- Carries lubricating oil from the sump of a rotary vane vacuum pump to a metering jet on its pump stage. The jet, 1 mm across and 3.5 mm long, must remain the main restriction, also with cold oil.
- Datum: centre of the tube's stop in the sump fitting; x points out of the fitting, y to the rear, z up.
- Sump end: cutting-ring fitting for 4 mm tube. Its union nut reaches to x = 8 mm.
- Stage end: steel banjo eye centred at (62, 0, 44), neck straight down. Its plain socket is 4.1 mm across, from z = 30 to a stop at z = 36.
- Free room between the ends, up to x = 68 mm: 6 mm on each side of the plane y = 0.
- Both ends are on rigidly joined castings. Proof pressure is 1.4 bar.
- Warm mineral oil with traces of water, about 85 °C; rooms from 5 °C.
- It comes off with hand tools for service.
- 1,500 a year.

The two end axes meet at a right angle at (62, 0, 0), so one 90° bend joins them and the tube stays flat, clear of its neighbours in front and behind.

The fittings set the outside at 4 mm. A 0.5 mm wall leaves a 3 mm bore. With thick, cold oil, resistance follows length / bore⁴: 94 / 3⁴ = 1.2 for the tube, against 3.5 / 1⁴ = 3.5 for the jet. A 1 mm wall would give 94 / 2⁴ = 5.9, and the tube would throttle more than the jet. Pressure hardly loads the thin wall: 0.14 MPa × 3 / (2 × 0.5) = 0.4 MPa.

The centreline radius is 10 mm, 2.5 times the diameter. It leaves 52 mm straight at the nut and 26 mm at the eye, so ring and socket both sit on round, unbent tube.

I take stainless steel 304, cut and CNC bent. The eye is silver brazed on, and that heat would spoil the zinc on a plated steel tube. Stainless needs no coating against damp.

CAD program (OpenSCAD, mm):

```openscad
// Feed tube.

$fn = 96;

PAD_X = 101;
TUBE_PAD_X = 104;
FEED_OUT = [25, 36];
ECCENTRIC = 5;
FLANGE_X = -51;
STAGE_X = PAD_X - FLANGE_X;
STAGE_Z = 85;
FEED_AT = [23, -ECCENTRIC];
EYE_SEAT = 8;
TUBE_D = 4;
TUBE_WALL = 0.5;
TUBE_R = 10;
TUBE_IN = 9;
RUN = STAGE_X + FEED_AT[0] - TUBE_PAD_X - TUBE_IN;       // along x, to the corner
RISE = STAGE_Z + FEED_AT[1] - EYE_SEAT - FEED_OUT[1];    // along z, from the corner
eps = 0.01;

// Round bar along the feed path, longer by extra at both ends
module feed_path(d, extra = 0) {
    translate([-extra, 0, 0])
        rotate([0, 90, 0])
            cylinder(d = d, h = RUN - TUBE_R + extra + eps);

    translate([RUN - TUBE_R, 0, TUBE_R])
        rotate([90, 0, 0])
            rotate([0, 0, -90])
                rotate_extrude(angle = 90)
                    translate([TUBE_R, 0])
                        circle(d = d);

    translate([RUN, 0, TUBE_R - eps])
        cylinder(d = d, h = RISE - TUBE_R + extra + eps);
}

difference() {
    feed_path(TUBE_D);
    feed_path(TUBE_D - 2 * TUBE_WALL, extra = 1);
}
```
